A long robot tool for cartons ends in a plate that carries its suction block. Datum: the tool's axis, with y toward the deck; mm.

1. Behind the plate, these are welded on: a steel tube of 80 on the axis; a tray 132 wide, its underside at y −86; and a deck 132 wide, its top at y 46.
2. In front, a block of 124 x 124 centred at y −18 is held by four M8 screws at x ±52, y −34 and −2. They enter the plate by 10.
3. The plate closes the block's vacuum chamber. An O-ring of 78 x 2.5, centred on the block, seals on it at 0.8 bar below the air's pressure.
4. The block holds a 12 kg carton, its weight up to 220 ahead of the plate when the tool is level.
5. 300 a year.

Since tube, tray and deck are all welded to it, the plate is S235, laser cut. Its outline is 136 x 138 mm and stands 2 mm outside the tray and 4 mm above the deck, which gives the fillet welds an edge to sit on.

The load is small: 12 x 9.81 x 0.22 = 26 N m. What sets the thickness is the thread and the seal. At 10 mm, the M8 screws get 1.25 diameters of thread without nuts behind the plate, where the tray leaves little room. The same thickness helps the face stay flat under the O-ring through welding.

The only holes are the four threads. They lie 54 mm from the block's middle, outside the O-ring, so none of them can leak into the vacuum chamber. The corners are rounded to 6 mm, and the plate is tumbled before welding.

The part in OpenSCAD (millimetres):

```openscad
// Tool end.

$fn = 96;

TOOL_END_T = 10;
HEAD_HALF = 66;
HEAD_LOW = -86;
HEAD_HIGH = 46;
BLOCK_Y = -18;
BLOCK_SCREWS = [for (x = [-52, 52], y = [-16, 16]) [x, y]];

eps = 0.01;

// Holes from the height z, down to depth.
module drill(z, points, d, depth) {
    for (p = points)
        translate([p[0], p[1], z - depth - eps])
            cylinder(d = d, h = depth + 2 * eps);
}

module rectangle(x0, x1, y0, y1, radius) {
    translate([x0, y0])
        offset(r = radius)
            translate([radius, radius])
                square([x1 - x0 - 2 * radius, y1 - y0 - 2 * radius]);
}

difference() {
    linear_extrude(TOOL_END_T)
        rectangle(-HEAD_HALF - 2, HEAD_HALF + 2, HEAD_LOW - 2, HEAD_HIGH + 4, 6);
    translate([0, BLOCK_Y, 0])
        drill(TOOL_END_T, BLOCK_SCREWS, 8, TOOL_END_T);
}
```
